On each side of a massage table a painted aluminium bracket holds the leg bolster, and its outer face needs a soft facing where guests' hands touch it. The face is flat, 90 mm wide and 160 mm high from the bend at its foot to its top, which is rounded with corners of 44 mm radius; two flush M6 countersunk heads, 22 mm apart, lie 111 mm above the bend and should disappear. Massage oil gets on it and is wiped off daily, and 500 facings are needed a year.

The facing is a flat piece of synthetic leather, 3 mm thick. Its polyurethane face wipes clean of oil, and at this thickness the screw sockets don't show through. It is glued on, since any screw would show again.

A simple knife die cuts the outline from sheet in one stroke. The piece is 84 mm wide and 157 mm high, which leaves 3 mm of bracket bare along the sides and the top. That margin hides small errors in placing it by hand and keeps the cut edge away from the bracket's edge, where it would be rubbed loose.

The top corners have a radius of 41 mm, so they run parallel to the bracket's 44 mm. The lower edge starts right at the bend, because a thick sheet would lift off a curve. Its corners are rounded by 5 mm, so that they don't peel.

CAD program (OpenSCAD, mm):

```openscad
// Bracket pad. It hides the bracket's screws.
//
// y is the height above the floor: the bend ends at y = 430, where the lower edge lies.
// x = 0 is the bracket's middle, and z = 0 the glued face.

$fn = 192;

BRACKET = 10;
BRACKET_WIDE = 90;
BRACKET_BEND = 55;
BRACKET_Z = [365, 590];

low = BRACKET_Z[0] + BRACKET + BRACKET_BEND;
high = BRACKET_Z[1] - 3;
half = BRACKET_WIDE / 2 - 3;
thickness = 3;
low_radius = 5;
high_radius = half - 1;

module outline() {
    hull()
        for (side = [-1, 1]) {
            translate([side * (half - low_radius), low + low_radius])
                circle(low_radius);
            translate([side * (half - high_radius), high - high_radius])
                circle(high_radius);
        }
}

linear_extrude(thickness)
    outline();
```
